A clamp bridge over a machine table stands on two steel posts, 80 x 40 mm hollow section, just past the table's ends, and each needs a foot that joins it to the table's rear face; 300 a year. From the post's middle, and midway between the bolt rows, M10 threads in that face lie 83 and 195 mm inward and 14 mm up and down; the table ends 45 mm inward, its top is 41 mm up, the post's lower end is 27 mm down, and its front may stand at most 18 mm behind the table's rear face. Clamping lifts a post with up to 2.7 kN, acting 90 mm before the foot's middle, and over the post's width the foot must continue the table's fence line, flush with the rear face, to 8 mm above the table.

All faces lie in one plane, so the foot is an L-shaped plate: an arm along the table for four M10 bolts, and an upright part as wide as the post. It is laser-cut from mild steel and welded to the post's front.

Twist decides the thickness. 2.7 kN at 90 mm is about 240 N m in an arm 54 mm high. At 15 mm thick this gives roughly 70 N/mm² in shear; at 12 mm it would be about 110, near what this steel bears. 15 mm also stays within the 18 allowed. Across the nearer bolt holes, lifting adds about 46 N/mm² of bending.

The upright part reaches 49 mm above the bolts' middle. Its front is the plate's own face, so it lies flush with the table's rear and guides the rail 8 mm above the top. The bolt holes are drilled after welding, so that both feet of a bridge fit the table. The same piece, turned round, serves the other end.

CAD program (OpenSCAD, mm):

```openscad
// Post foot.

$fn = 96;

CLEAR_10 = 11;

TABLE_TOP = 880;
FENCE_HIGH = 8;
POST_X = 935;
POST = [80, 40];
POST_FOOT = 812;
POST_PLATE = 15;
BRIDGE_BOLT_X = [740, 852];
BRIDGE_BOLT_Z = [825, 853];

CORNER = 3;
INNER_CORNER = 8;

middle = (BRIDGE_BOLT_Z[0] + BRIDGE_BOLT_Z[1]) / 2;
tip = BRIDGE_BOLT_X[0] - 18 - POST_X;
side = POST[0] / 2;
half = middle - POST_FOOT;
top = TABLE_TOP + FENCE_HIGH - middle;

module outline() {
    offset(r = CORNER) offset(delta = -CORNER)
        offset(r = -INNER_CORNER) offset(delta = INNER_CORNER)
            polygon([
                [tip, -half], [side, -half], [side, top],
                [-side, top], [-side, half], [tip, half]
            ]);
}

translate([0, POST_PLATE, 0])
    rotate([90, 0, 0])
        linear_extrude(POST_PLATE)
            difference() {
                outline();
                for (x = BRIDGE_BOLT_X, z = BRIDGE_BOLT_Z)
                    translate([x - POST_X, z - middle])
                        circle(d = CLEAR_10);
            }
```
